One turn of this disc cam closes a circuit breaker's contacts by lifting a roller. Four per lineup, 480 a year.

- Shaft: 24.95 mm in diameter, flats 20.02 apart. The cam sits between a shoulder and another hub, 8 mm apart, and may not work loose.
- Roller: 24 mm in diameter, 9.9 wide. Its centre is 31 mm from the shaft's axis with contacts open, 79 mm with them closed.
- Shaft angles count from the end of closing, 0°, and grow as the shaft's rear side rises. The flats then face front and rear, and the roller lies 60° above the rear horizontal.
- After closing, a separate prop must have time to fall under the roller and take over.
- From 0° to 198° the closing spring is charged, and the shaft waits there. The roller must then be free to drop, so that its latch can reset.
- From 198° to 360° the spring's 60 J closes the contacts.
- Closed, a 65 kA fault presses the roller on the cam with about 3.4 kN (estimate).
- Greased, indoors.

The outline follows the order of events.

- High dwell, radius 67 mm over 170°: it puts the roller's centre at 79 mm and stays under it until 150° of the next turn, while the prop falls in.
- A steep drop to 16.5 mm, held for about 40° between its fillets. An open roller then has 2.5 mm of air, so the latch resets. At 198° the cam waits in this part.
- A rise over some 120° of the outline, which ends at 340°. The roller climbs 48 mm: 60 J/0.048 m = 1.25 kN on average.

On the high dwell, 3.4 kN over 8 mm of width means some 1240 MPa of contact pressure, which would dent soft steel. So 16MnCr5 is milled, case-hardened to 58 HRC and ground flat, with a tough core for the blow of closing.

Hardening distorts a bore, so this one is wire-cut afterwards. It is 24.92 mm with flats 20 apart, a press fit that cannot rattle. The low dwell still leaves 4 mm of wall round it.

The model, in CadQuery:

```python
"""Cam. It closes the contacts in 120 degrees; its high dwell gives the hold-in prop time to fall in, and its low one lets the latch reset.
Drawn at 0°: x runs along the shaft's axis, y to the rear, z up. The shaft's shoulder is at x = 5."""

import math
import cadquery as cq


def polar(centre, radius, angle):
    return (centre[0] + radius * math.cos(math.radians(angle)), centre[1] + radius * math.sin(math.radians(angle)))


CAM_HIGH = 67
CAM_LOW = 16.5
CAM_SHAFT_D = 25
CAM_FLATS = 20
CAM_X = 5
CAM_T = 8
CAM_BORE = CAM_SHAFT_D - 0.08


def flatted_bore(a, b, d, width):
    plane = cq.Workplane("YZ", origin=(a, 0, 0))
    flats = plane.rect(width, 2 * d).extrude(b - a)
    return plane.circle(d / 2).extrude(b - a).intersect(flats)


def blend(piece, radius):
    """Rounds the inside corners of an outline that is milled along x."""
    # the inside corners are the two ends of the low dwell
    return (
        piece.edges("|X")
        .filter(lambda e: math.hypot(e.Center().y, e.Center().z) < CAM_LOW + 1)
        .fillet(radius)
    )


high, low, centre = CAM_HIGH, CAM_LOW, (0, 0)
cam = (
    cq.Workplane("YZ", origin=(CAM_X, 0, 0))
    .moveTo(*polar(centre, high, -90))
    .threePointArc(polar(centre, high, 0), polar(centre, high, 80))
    .threePointArc(polar(centre, (high + low) / 2, 140), polar(centre, low, 200))
    .threePointArc(polar(centre, low, 235), polar(centre, low, 260))
    .close()
    .extrude(CAM_T)
)
cam = blend(cam, 6.5)
cam = cam.cut(flatted_bore(CAM_X, CAM_X + CAM_T, CAM_BORE, CAM_FLATS))

result = cam
```
